- Rear housing of a drone's laser mapper; it hangs between two pivots and tilts.
- Datum: middle of the tilt axis; x left, y aft, z up.
- Left pivot: motor flange at x = 49.5, pilot 10 x 1.2 mm, four M2.5 threads on a 15 mm circle, wires through the middle. A slotted 2.5 mm stop pin, pressed into this part at y = 5.0, z = 10.7 (radius 11.8), runs in a slot round the motor and stops the tilt at 32° up and 122° down.
- Right pivot: screw with 8 mm shoulder and M6 thread, seat at x = -48.5, M6 lock nut inside.
- Front housing: meets at y = -28, with M2.5 screws at (x ±53, z 41) and (±53, -49).
- Board: x -43.5 to 36, z -28 to 24, rear face at y = 60, M2 screws at (±20, 19) and (±20, -23). A 15 mm square chip, 1.5 mm high, sits behind it at x = 0, z = 0 and sheds 6 W through a 2 mm pad.
- Memory card enters from the right at y = 57, z = -17; a rubber plug shuts its slot.
- The laser reaches back to y = 36. It draws 15 W and the camera below it 2 W; both are screwed to the front housing, which shares their heat with this one.
- Must swing within 86 mm of the tilt axis.
- 42 N over both pivots; IP55; 12,000 a year.

The chip's 6 W and the 17 W of the laser and the camera have to leave a closed box, so the housing itself is the heat sink: a die-cast A380 cup, open to the front. A block inside its back wall comes within 3 mm of the board and squeezes the 2 mm pad to 1.5 mm over the chip. Eleven ribs, 2.5 mm high, shed the heat outside. The closed box has about 0.07 m² of metal outside, three quarters of it on this part. In still air, at 10 W/m²K, its 23 W warm it by about 23 / (0.07 x 10) = 33 K.

Walls are 1.4 mm, as the load is small and weight on the tilt axis costs motor torque. The cheeks at the pivots are thickened, to about 3 mm. Both are spot-faced at x = ±49.5, so the axis runs square. The right one is counterbored 1 mm deep for the shoulder.

The back lies at y = 68, with its upper and lower edges cut off at 45°. Without that, the lower edge would pass the 86 mm limit.

Four posts carry the board. A rim stiffens the mouth, with four tapped ears outside it. A slide forms the 5 x 14 mm card slot.

Bare metal on metal at y = -28 would let water jets in and miss IP55, so the joint is sealed with silicone. A 1.5 mm bead goes round the mouth before the front housing is screwed on, along the outer 1.4 mm of the rim, where that housing's wall lands. The ears lie outside the bead and still meet metal on metal. The screws squeeze the bead to a film, so the front housing's heat still crosses. The sealant is a neutral-cure one, as the acid from the common kind attacks the board's copper. Whoever opens the box cuts the bead and lays a new one.

The stop pin is hollow and goes through the left cheek, so its 1.5 mm bore would let water in too. It is filled with the same sealant from inside, after the pin is pressed in and before the box is closed.

CAD program (build123d, mm):

```python
"""Payload rear. Both cheeks are spot-faced, and the right one is counterbored for the idler's shoulder.

At assembly, silicone sealant goes round the mouth's rim and into the hollow stop pin.
"""

import math
from collections import namedtuple
from functools import cache
from build123d import *

Holes = namedtuple("Holes", "places d depth start tap ream sink", defaults=(0, 0, False, 0))
UP = Vector(0, 0, 1)
FLIP = Rot(180, 0, 0)
ALONG_X = Plane.YZ.location
PITCH = {2: 0.4, 2.5: 0.45, 3: 0.5, 4: 0.7, 5: 0.8, 6: 1, 34: 2}


def tan(angle):
    return math.tan(math.radians(angle))


def heading(bearing, rise=0):
    b, r = math.radians(bearing), math.radians(rise)
    return Vector(math.cos(r) * math.cos(b), math.cos(r) * math.sin(b), math.sin(r))


def pairs(points, z, turn=Rot()):
    """Places at (x, y) and (-x, y) for each point."""
    return [Pos(s * x, y, z) * turn for x, y in points for s in (1, -1)]


def each(outer, inner):
    return [a * b for a in outer for b in inner]


def raised(places, by):
    return each(places, [Pos(0, 0, by)])


def symmetric(half):
    return [*half, *[(-x, *rest) for x, *rest in reversed(half)]]


CAST_DRAFT = 3
PLAY = 0.2
STOCK = 0.35
BOARD_T = 1.6
PAD_SQUEEZE = 0.25  # of a thermal pad's thickness
PROCESSOR, PROCESSOR_T, PAD_T = 15, 1.5, 2
PROCESSOR_STAND = PROCESSOR_T + PAD_T * (1 - PAD_SQUEEZE)  # from its board to the metal that cools it
ROLL_RISE = 20
YOKE = Rot(ROLL_RISE, 0, 0)
SERVO_STUB = 4
SERVO_PILOT = (10, 1.2)
CASE_CIRCLE = 35
FLANGE_CIRCLE = 15
JOINT_THREAD = 2.5
JOINT_CLEAR = 2.7
CUP_FLOOR = 2.25
HUB_PAD = 28
HUB_FLOOR = -7
STOPS = {"pan": (-92, 92), "roll": (-47, 47), "tilt": (-32, 122)}  # two degrees past the working ranges
STOP_PIN_D = 2.5
STOP_PIN_R = 11.8
TILT_SEAT = 53.5
TILT_AT, IDLER_AT = (Plane((s * TILT_SEAT, 0, 0), (0, s, 0), (s, 0, 0)).location for s in (1, -1))
CASE_SCREWS, FLANGE_SCREWS = ([Rot(0, 0, 45 + 90 * k) * Pos(circle / 2, 0, z) * FLIP for k in range(4)] for circle, z in ((CASE_CIRCLE, -CUP_FLOOR), (FLANGE_CIRCLE, HUB_FLOOR)))
STOP_PINS = {name: Rot(0, 0, -sum(ends) / 2) * Pos(0, STOP_PIN_R, -SERVO_STUB) for name, ends in STOPS.items()}
BEARING_688 = (8, 10.6, 16, 5)
IDLER_SINK = 1
IDLER_THREAD = 6
FORWARD = Plane.XZ.location
HEAD_JOINT = 28
HEAD_BACK = 68
HEAD_X, HEAD_TOP, HEAD_CROWN, HEAD_BOW, HEAD_BOTTOM, HEAD_R, HEAD_WALL, HEAD_RIM, HEAD_LEAN = 48.2, 56.5, 16, 4, -61, 9, 1.4, 1.9, 0.6
HEAD_EARS, HEAD_EAR_T, BEZEL_CHEEK, BEZEL_CHIN = [(53, 41), (53, -49)], 4.5, -24, -30.5
HEAD_SCREWS = each([FORWARD], pairs(HEAD_EARS, HEAD_JOINT + HEAD_EAR_T))
HEAD_BOARD_HOLES = [(20, -23), (20, 19)]
HEAD_BOARD_AT = Pos(0, HEAD_BACK - 8, 0) * FORWARD
CARD_Y, CARD_Z, CARD_SLOT = HEAD_BACK - 11, -17, (5, 14)  # the memory card goes in from the right
CARD_AT = Plane(((CARD_Y + HEAD_JOINT) * tan(HEAD_LEAN) - HEAD_X, CARD_Y, CARD_Z), heading(-90 - HEAD_LEAN), heading(180 - HEAD_LEAN)).location


def rect(x0, x1, y0, y1):
    return [(x0, y0), (x1, y0), (x1, y1), (x0, y1)]


def centred(w, h, x=0, y=0):
    return rect(x - w / 2, x + w / 2, y - h / 2, y + h / 2)


def outline(points, r=0):
    """A closed sketch; a third number on a point rounds that corner, r rounds them all."""
    if sum(a[0] * b[1] - b[0] * a[1] for a, b in zip(points, [*points[1:], points[0]])) < 0:
        points = points[::-1]
    sketch = Face(Wire.make_polygon([p[:2] for p in points]))
    if r:
        sketch = sketch.fillet_2d(r, sketch.vertices())
    for x, y, radius in [p for p in points if len(p) == 3]:
        sketch = sketch.fillet_2d(radius, [min(sketch.vertices(), key=lambda v: math.hypot(v.X - x, v.Y - y))])
    return sketch


def prism(points, z0, z1, taper=0, r=0, at=Pos()):
    """An outline at z0, extruded to z1 and narrowing by its taper."""
    solid = Solid.extrude(outline(points, r), UP * (z1 - z0))
    if taper:
        sides = [face for face in solid.faces() if abs(face.normal_at().Z) < 0.5]
        solid = solid.draft(sides, Plane.XY, taper if z1 > z0 else -taper)
    return solid.move(at * Pos(0, 0, z0))


def turned(profile, at=Pos()):
    """A profile of (radius, z), revolved about z."""
    return Solid.revolve(outline(profile).move(FORWARD), 360, Axis.Z).move(at)


def post(d, z0, z1, taper=0, at=Pos()):
    """A round post, d across at z0 and narrowing toward z1."""
    return turned([(0, z0), (d / 2, z0), (d / 2 - abs(z1 - z0) * tan(taper), z1), (0, z1)], at)


def posts(places, d, z0, z1, taper=0):
    return [post(d, z0, z1, taper, at) for at in places]


def rounded_block(planes, radius, inset=0):
    """The body behind all planes with its edges rounded, or the room inside it at a wall of `inset`."""
    with BuildPart() as body:
        Box(1500, 1500, 1500)
        for plane in planes:
            split(bisect_by=plane.offset(-radius), keep=Keep.BOTTOM)
        offset(amount=radius - inset, kind=Kind.ARC)
    return body.part


def plane(x, y, z, bearing, rise):
    return Plane((x, y, z), z_dir=heading(bearing, rise))


def both(*solids):
    return [s for solid in solids for s in (solid, solid.mirror(Plane.YZ))]


def cut(*solids):
    add(list(solids), mode=Mode.SUBTRACT)


def drilled(blank, hole_sets):
    with BuildPart() as part:
        add(blank)
        for h in hole_sets:
            r = (h.d - PITCH[h.d] if h.tap else h.d) / 2
            mouth = [(h.d / 2, 1), (h.d / 2, -h.tap), (r, -h.tap)] if h.tap else [(h.sink / 2 + 1, 1), (r, r - h.sink / 2)] if h.sink else [(r, 1)]
            cut(*[turned([(0, 1), *mouth, (r, -h.depth), (0, -h.depth - 0.6 * r)], at) for at in raised(h.places, -h.start)])
    return part.part


def above(z):
    return prism(centred(900, 900), z, z + 500)


def hub_holes(at, joint):
    """The reamed bore for the flange's pilot, the four screws and the stop pin."""
    depth = 0.5 - SERVO_STUB - HUB_FLOOR
    return [Holes([at], SERVO_PILOT[0], depth + 1, SERVO_STUB, ream=True), Holes([at * STOP_PINS[joint]], STOP_PIN_D, depth),
            Holes(each(each([at], FLANGE_SCREWS), [FLIP]), JOINT_CLEAR, depth, SERVO_STUB + HUB_FLOOR)]


def head_outline(inset=0, bezel=False):
    """Seen from the front, at the joint: the top is bowed. The bezel is the front housing's, and is not used here."""
    x, top, r = HEAD_X + HEAD_RIM - inset, HEAD_TOP + HEAD_RIM - inset, HEAD_R + HEAD_RIM - inset
    foot = [(HEAD_CROWN, BEZEL_CHIN, 90), (x, BEZEL_CHEEK, r)] if bezel else [(x, HEAD_BOTTOM - HEAD_RIM + inset, r)]
    return symmetric([*foot, (x, top - (x - HEAD_CROWN) * tan(HEAD_BOW), r), (HEAD_CROWN, top, 120)])


def head_ears(length):
    return [prism(centred(10, 6.6, x - math.copysign(1.7, x), z), HEAD_JOINT, HEAD_JOINT + length, 2, 3, FORWARD) for x, z in symmetric(HEAD_EARS)]


@cache
def head_cup(inset=0):
    y = -HEAD_JOINT
    faces = [plane(s * HEAD_X, y, 0, 90 - s * (90 - HEAD_LEAN), 0) for s in (1, -1)]
    faces += [Plane((s * HEAD_CROWN, y, HEAD_TOP), z_dir=(s * tan(HEAD_BOW), tan(1.5), 1)) for s in (1, 0, -1)]
    faces += [plane(0, y, HEAD_BOTTOM, 90, HEAD_LEAN - 90), plane(0, y - 20, 0, -90, 0), plane(0, HEAD_BACK, 0, 90, 0), plane(0, HEAD_BACK, 45, 90, 45), plane(0, HEAD_BACK, -51, 90, -45)]
    return rounded_block(faces, HEAD_R, inset) - FORWARD * above(HEAD_JOINT)


HEAD_BOARD_SCREWS = each([HEAD_BOARD_AT], pairs(HEAD_BOARD_HOLES, BOARD_T))
HEAD_REAR_HOLES = [Holes(HEAD_SCREWS, JOINT_THREAD, 7.2, HEAD_EAR_T, 6.3), Holes(HEAD_BOARD_SCREWS, 2, 5.8, BOARD_T, 4.5),
                   *hub_holes(YOKE * TILT_AT, "tilt"), Holes([IDLER_AT], IDLER_THREAD + PLAY, 3, SERVO_STUB + IDLER_SINK)]


def card_slot():
    return prism(centred(*CARD_SLOT), 1, -3, CAST_DRAFT, 1.5, CARD_AT)


def head_rear_casting():
    r, pad = HUB_PAD / 2, TILT_SEAT - SERVO_STUB + STOCK
    tongue = [(-HEAD_JOINT, -r - 1), (r, -r + 0.4, r - 0.3), (r, r - 0.4, r - 0.3), (-HEAD_JOINT, r + 1)]
    with BuildPart() as cheek:  # it thickens the wall from the rim to the tilt axis
        add(prism(tongue, HEAD_X - 1, pad + 1, at=ALONG_X))
        split(bisect_by=plane(pad - 0.1, r, 0, HEAD_LEAN, 0), keep=Keep.BOTTOM)
    with BuildPart() as rear:
        add([head_cup(), prism(head_outline(), HEAD_JOINT, HEAD_JOINT - 2.5, CAST_DRAFT, at=FORWARD), *head_ears(-10), *both(cheek.part)])
        cut(head_cup(HEAD_WALL))
        add(posts(HEAD_BOARD_SCREWS, 4.6, -BOARD_T, -9, -CAST_DRAFT))
        add([prism(centred(1.8, 66, 6 * k), 0.5 - HEAD_BACK, -HEAD_BACK - 2.5, 5, at=FORWARD) for k in range(-5, 6)])  # cooling ribs
        add(prism(centred(PROCESSOR + 1, PROCESSOR + 1), -PROCESSOR_STAND, -7, -CAST_DRAFT, 1, HEAD_BOARD_AT))
        cut(card_slot())
    return rear.part


milled = [*posts([TILT_AT, IDLER_AT], HUB_PAD + 2, -SERVO_STUB, 0), post(BEARING_688[0], -SERVO_STUB - IDLER_SINK, 0, at=IDLER_AT)]

result = drilled(head_rear_casting() - milled, HEAD_REAR_HOLES)
```
